A robot's gripper presses a battery module down with two hooked aluminium arms. Between arm and module sits this pad. The module has live busbars on top, so no metal of ours may come near them, even when a pad is worn or a screw is loose.

The arm is cut from 15 mm rolled plate, which can be 0.6 thicker or thinner. Its edge, the datum, stops 12 mm from the module. Two M4 threads enter the arm from its side, 26 apart and 7 back from that edge.

One arm presses with 680 N. Two pads on top share this, though one may briefly bear alone. The one nearer the arm's pivot then takes 960 N, because its lever is shorter. They follow each other along the edge at a pitch of 47 mm. A third guards the module's side.

Six pads go into a gripper; with about 50 grippers a year that makes 300.

Screws through the pad's face would put metal next to the busbars. So the pad straddles the arm's edge and is screwed from the side, which leaves the full 12 mm of material unbroken in front of the metal.

Phenolic laminate insulates, and it is hard enough not to creep under the clamp. Even with 960 N on one pad, the arm's edge presses on 46 × 15 mm of it with only 1.4 MPa. The 46 mm length leaves a gap of 1 mm to the next pad.

The slot is 16 wide, so plate of up to 15.6 still enters. It lies slightly off centre and leaves cheeks of 5 and 6 mm, both 14 deep. Only the thicker one is drilled, with two 4.5 mm holes. Its screws pull it flat against the arm, and the slack stays on the other side.

For 300 a year, slotting and drilling laminate strip is enough, with no mould.

CAD program (FreeCAD, mm):

```python
"""Clamp pad. z = 0 is the face on the module; the arm's edge rests on the slot's floor at z = 12."""

import FreeCAD as App
import Part
from FreeCAD import Vector

PLATE_PLAY = 1
CLEAR = {3: 3.4, 4: 4.5, 5: 5.5, 6: 6.6, 8: 9, 10: 11, 12: 13.5, 16: 17.5, 20: 22}
CLAMP_THICK = 15
PAD_THICK = 12
PAD_LENGTH, PAD_WIDTH, PAD_CHEEK, PAD_SCREWS = 46, 27, 14, 13


def drilled(at, diameter, depth):
    return Part.makeCylinder(diameter / 2, depth, at, Vector(0, -1, 0))


PAD_HOLES = [Vector(side * PAD_SCREWS, PAD_WIDTH / 2, PAD_THICK + PAD_CHEEK / 2) for side in (-1, 1)]
CLAMP_SLOT = CLAMP_THICK + PLATE_PLAY

block = Part.makeBox(PAD_LENGTH, PAD_WIDTH, PAD_THICK + PAD_CHEEK, Vector(-PAD_LENGTH / 2, -PAD_WIDTH / 2, 0))
slot = Part.makeBox(PAD_LENGTH + 20, CLAMP_SLOT, PAD_CHEEK + 1,
                    Vector(-PAD_LENGTH / 2 - 10, -(PLATE_PLAY + CLAMP_SLOT) / 2, PAD_THICK))
holes = [drilled(at, CLEAR[4], (PAD_WIDTH - CLAMP_THICK) / 2 + 1) for at in PAD_HOLES]

result = block.cut(slot).cut(holes)
Part.show(result)
```
